- Closes the van's ladder frame at each end; one beam at the front, one at the rear. 6,000 a year.
- Datum: the beam's middle. Two rails, 100 high and 50 wide, meet its inner face at 235 either side.
- Front: two struts meet the inner face at 155 either side, 6 below mid-height. In a full stop each pulls 5.1 kN rearward and 4.0 kN down; a pothole triples that. Brackets 60 wide sit at 120 and 440 either side, lamp carriers 170 wide at 420, legs 70 wide at 235.
- A brake hose and a cable are tied to the inner face, at 10 left and 32 up, and at 310 left.
- Rear: a cover takes M5 screws at 400 either side, and a number plate at 120 either side, 37 down. A lamp's M22 stem passes right through at 290 right, 10 up. A tube 1,280 long and 25 wide, which backs the rear contact edge, is welded under the beam's outer half.
- Room at the front: 1,050 long.
- Road spray.

The rails set the height, so the beam is the same 100 x 50 x 3 tube in S355, sawn to 960 mm. The struts pull 80 mm inboard of the rails. That bends the beam to about 45 MPa in a stop and 130 MPa in a pothole.

The length covers the outer bumper brackets, which end at 470 mm. The lamp carriers' feet overhang by 25 mm.

One piece serves both ends: every beam has all the holes, and those not needed stay empty. This costs a few drillings and saves a second part. The cover's and plate's holes are 7 mm, for M5 rivet nuts, because a 3 mm wall is thin for a thread. The lamp's 22.5 mm hole goes through both walls. A 12 mm drain in the floor lets out water and paint. It lies 10 mm forward of the middle, so that at the rear it clears the tube below by 4 mm.

The model, in build123d:

```python
"""End beam."""

import math
from build123d import *

BOX_REAR = 3090
SILL_Z = 540
FLOOR_T = 15
FLOOR_Z = SILL_Z + FLOOR_T
SIDE_DOOR_Y = 1400
TAIL_T = 4
PLATE_HOLES = (240, 114)
REAR_PLATE_Z = 470
REAR_PLATE_SCREWS, TAIL_SCREWS = [(i * PLATE_HOLES[0] / 2, REAR_PLATE_Z + j * PLATE_HOLES[1] / 2) for j in (-1, 1) for i in (-1, 1)], [(-400, 450), (400, 450)]
PLATE_LAMP_AT = (-290, 460)
RAIL_W, RAIL_H, RAIL_T, RAIL_X, RAIL_Z, RAIL_FRONT = 50, 100, 3, 235, 450, -400
RAIL_REAR, BEAM_L = BOX_REAR - TAIL_T - RAIL_W, 960
RAIL_UNDER = RAIL_Z - RAIL_H / 2
RAIL_IN = RAIL_X - RAIL_W / 2
RAIL_OUT = RAIL_X + RAIL_W / 2
TIE_Y, TIE_Z = (250, 550, 850, 1150, 1420, 1700, 2000, 2300, 2600), (478, 438)
DRAIN_D = 12
BAY_T = 4
RISER_H = 150
BAY_Z = FLOOR_Z + RISER_H + BAY_T
FLUSH_NUT = (5, 7, 12)  # rivet nut with a sunk head: thread, hole, length
PILOT_HOLE = 4
TIE_HOLE = 6.5
CAMERA_HOLE = 22.5
MOUNT_SCREW_Y = 15
HOSE_D = 6.4
X, Y, Z = Vector(1, 0, 0), Vector(0, 1, 0), Vector(0, 0, 1)
SUB = Mode.SUBTRACT
FLIP = Rot(180, 0, 0)
HERE = Location()
STANDING = (Align.CENTER, Align.CENTER, Align.MIN)
FRONT, SIDE = Plane.XZ, Plane.YZ  # FRONT's normal points forward, SIDE's to the left


def tan(degrees):
    return math.tan(math.radians(degrees))


def outline(*points):
    """A polygon; a third number rounds that corner."""
    with BuildSketch() as sketch:
        Polygon(*(p[:2] for p in points), align=None)
        for radius in sorted({p[2] for p in points if len(p) == 3}):
            fillet([v for v in sketch.vertices() if any(p[2:] == (radius,) and math.dist(p[:2], (v.X, v.Y)) < 1e-4 for p in points)], radius)
    return sketch.sketch


def oblong(x0, x1, y0, y1, radius=0):
    return outline(*((x, y, radius) if radius else (x, y) for x, y in ((x0, y0), (x1, y0), (x1, y1), (x0, y1))))


def hollow(width, height, wall, radius):
    with BuildSketch() as sketch:
        add(oblong(-width / 2, width / 2, -height / 2, height / 2, radius))
        add(oblong(wall - width / 2, width / 2 - wall, wall - height / 2, height / 2 - wall, max(radius - wall, 0)), mode=SUB)
    return sketch.sketch


def pad(sketch, start, end, plane=Plane.XY, mode=Mode.ADD):
    extrude(plane.offset(start) * sketch, end - start, dir=plane.z_dir, mode=mode)


def boss(diameter, start, end, spots=((0, 0),), plane=Plane.XY, mode=Mode.ADD, draft=0):
    """Cylinders along the plane's normal; with draft they narrow from start to end."""
    with Locations(*(plane.location * Pos(u, v, start) * (FLIP if end < start else HERE) for u, v in spots)):
        if draft:
            Cone(diameter / 2, diameter / 2 - abs(end - start) * tan(draft), abs(end - start), align=STANDING, mode=mode)
        else:
            Cylinder(diameter / 2, abs(end - start), align=STANDING, mode=mode)


def holes(diameter, start, end, spots=((0, 0),), plane=Plane.XY, draft=0):
    boss(diameter, start, end, spots, plane, SUB, draft)


def mount_holes(name, places, wall):
    """All copies of a piece are drilled alike, for the cable mounts and hose clips of any of them."""
    for table, diameter, y in ((RAIL_MOUNTS, TIE_HOLE, 0), (SCREWED_MOUNTS, PILOT_HOLE, MOUNT_SCREW_Y), (HOSE_CLIPS, FLUSH_NUT[1], MOUNT_SCREW_Y)):
        for k, place in enumerate(places, 1):
            for mount in (mount for mount, host, _ in table.values() if host == f"{name}-{k}"):
                holes(diameter, -wall, 0, [(0, y)], Plane(place.inverse() * mount))


def frame(origin, x, z):
    return Plane(origin, x, z).location


SIDES = (("left", 1), ("right", -1))
END_BEAMS = [Pos(0, y, RAIL_Z) for y in (RAIL_FRONT - RAIL_W / 2, RAIL_REAR + RAIL_W / 2)]


def mounts(host, out, *rows):
    """Tie mounts on one face: name, place, the bundle's direction and its diameter."""
    return {name: (frame(at, along, out), host, bundle) for name, at, along, bundle in rows}


def rail_row(name, side, z, count, bundle):
    return mounts("Rail-1" if side > 0 else "Rail-2", X * -side, *((f"{name} {k + 1}", (side * RAIL_IN, y, z), Y, bundle) for k, y in enumerate(TIE_Y[:count])))


BAY_UNDER = BAY_Z - BAY_T
RAIL_MOUNTS = {
    **rail_row("signal", 1, TIE_Z[0], 9, 19), **rail_row("brake", 1, TIE_Z[1], 6, 7), **rail_row("power", -1, TIE_Z[0], 5, 18), **mounts("Rail-1", -X, ("brake 0", (RAIL_IN, -170, 482), Y, 7)),
    **mounts("Rail-1", X, ("FL tie", (RAIL_OUT, 130, RAIL_Z + 20), Z, 5)), **mounts("Rail-2", -X, ("FR tie", (-RAIL_OUT, 130, RAIL_Z + 20), Z, 5)),
    **mounts("End beam-1", Y, ("edge tie", (310, RAIL_FRONT, RAIL_Z), Z, 4), ("beam tie", (10, RAIL_FRONT, 482), X, 7))}
HOSE_CLIPS = {
    **mounts("Rail-1", -Z, ("left hose clip", (RAIL_X, -135, RAIL_UNDER), X, HOSE_D)), **mounts("Rail-2", -Z, ("right hose clip", (-RAIL_X, -135, RAIL_UNDER), X, HOSE_D)),
    **mounts("Rail-1", -X, ("rear hose clip", (RAIL_IN, TIE_Y[6], TIE_Z[1]), Y, HOSE_D))}
SCREWED_MOUNTS = {
    **mounts("Bay floor-1", -Z, ("under 1", (190, -100, BAY_UNDER), Y, 20), ("under 2", (170, 20, BAY_UNDER), Y, 20), ("under 3", (-40, 135, BAY_UNDER), X, 8), ("under 4", (-200, -5, BAY_UNDER), Y, 16),
             *((f"{side} lamp tie", (60 + 220 * s, -305, BAY_UNDER), X, 6) for side, s in SIDES)),
    **mounts("Rear floor board-1", -Z, ("axle tie", (60, 2200, SILL_Z), X, 8), ("RL tie", (290, 2200, SILL_Z), X, 5), ("tail 1", (90, 2880, SILL_Z), X, 10), ("left tail tie", (420, 2880, SILL_Z), X, 7)),
    **mounts("Rear floor board-2", -Z, ("RR tie", (-290, 2200, SILL_Z), X, 5), ("tail 2", (-170, 2880, SILL_Z), X, 8), ("right tail tie", (-420, 2880, SILL_Z), X, 8)),
    **mounts("Lock board-1", -Z, ("floor tie 1", (-60, SIDE_DOOR_Y, SILL_Z), X, 5), ("floor tie 2", (-370, SIDE_DOOR_Y, SILL_Z), X, 5))}

with BuildPart() as beam:
    pad(hollow(RAIL_W, RAIL_H, RAIL_T, 2 * RAIL_T), -BEAM_L / 2, BEAM_L / 2, SIDE)
    holes(FLUSH_NUT[1], -RAIL_W, 0, [(x, z - RAIL_Z) for x, z in TAIL_SCREWS + REAR_PLATE_SCREWS[:2]], FRONT)
    holes(CAMERA_HOLE, -RAIL_W, RAIL_W, [(PLATE_LAMP_AT[0], PLATE_LAMP_AT[1] - RAIL_Z)], FRONT)
    holes(DRAIN_D, -RAIL_H, 0, [(0, -RAIL_W / 5)])
    mount_holes("End beam", END_BEAMS, RAIL_T)

result = beam.part
```
